The floor of our control cabinet is a 1.5 mm steel sheet, 920 mm square and held only round its edges. A test instrument of 6 kg and a rack of about 4 kg stand on it, one on each side of the middle, and it would sag. Add something to stiffen it.

Take the cabinet's front as datum. On the floor's upper side a strip is free right across, from 390 mm, where the instrument ends, to 470 mm, where the nuts round a hatch begin. Below the floor a motor travels close by, so nothing may hang down there.

The stiffener becomes a permanent part of the floor and is painted with it. Assume the whole 100 N acts at mid-span; a sag of 1 mm is acceptable. Twenty floors a year.

With nothing allowed below, the stiffener has to stand up from the floor, in a strip 80 mm wide. A folded angle does this with one bend. It is 2 mm DC01, laser cut, and spot welded to the floor before both are coated together.

The flat leg is 34 mm wide, which gives the spot-welding electrodes room and leaves more than 40 mm of the strip free for cables. The upright leg is 30 mm high.

Without the sheet's own stiffness, the angle has a second moment of about 10,600 mm⁴ about its level axis. A loose angle would also bend sideways, and sag 1.1 mm; the sheet welded to its flat leg prevents that. 100 N in the middle of 900 mm then bends it 100 x 900³ / (48 x 210,000 x 10,600) = 0.7 mm, within the 1 mm allowed. The stress is 47 MPa.

Its length of 900 mm stops 10 mm short of the floor's edge at each end, clear of the folds there.

The part in build123d (millimetres):

```python
"""Floor stiffener. It stands on the floor's upper side at z = 0; x = 0 is the middle of the floor's width, and y = 0 lies 450 mm behind the cabinet's front, with y toward the back."""

from build123d import *

X, Y, Z = Vector(1, 0, 0), Vector(0, 1, 0), Vector(0, 0, 1)
STIFFENER = (900, 30, 2)


def folded(t, *runs):
    """Section of a strip that starts at the origin along x, lying on y = 0. Runs are (flat length, bend after it); bends have the inside radius t."""
    here, way, under, over = Vector(), X, [], []
    for flat, angle in runs:
        up = way.rotate(Axis.Z, 90)
        if flat:
            under.append(Edge.make_line(here, here + way * flat))
            over.append(Edge.make_line(here + up * t, here + up * t + way * flat))
            here += way * flat
        if angle:
            hub = here + up * (2 * t if angle > 0 else -t)
            for side, start in ((under, here), (over, here + up * t)):
                side.append(Edge.make_three_point_arc(*(hub + (start - hub).rotate(Axis.Z, a) for a in (0, angle / 2, angle))))
            here, way = hub + (here - hub).rotate(Axis.Z, angle), way.rotate(Axis.Z, angle)
    ends = [Edge.make_line((0, 0), (0, t)), Edge.make_line(here, here + way.rotate(Axis.Z, 90) * t)]
    return Face(Wire(under + over + ends))


def flange(centre, out, length, t, *runs):
    """A folded strip of that length. Its first edge has its middle at centre, and it runs from there toward out."""
    across = out.cross(Z)
    extrude(Plane(Vector(centre) - across * length / 2, out, across) * folded(t, *runs), length, dir=across)


length, leg, t = STIFFENER
with BuildPart() as angle:
    flange((0, -leg), Y, length, t, (leg, 90), (leg - 2 * t, 0))

result = angle.part
```
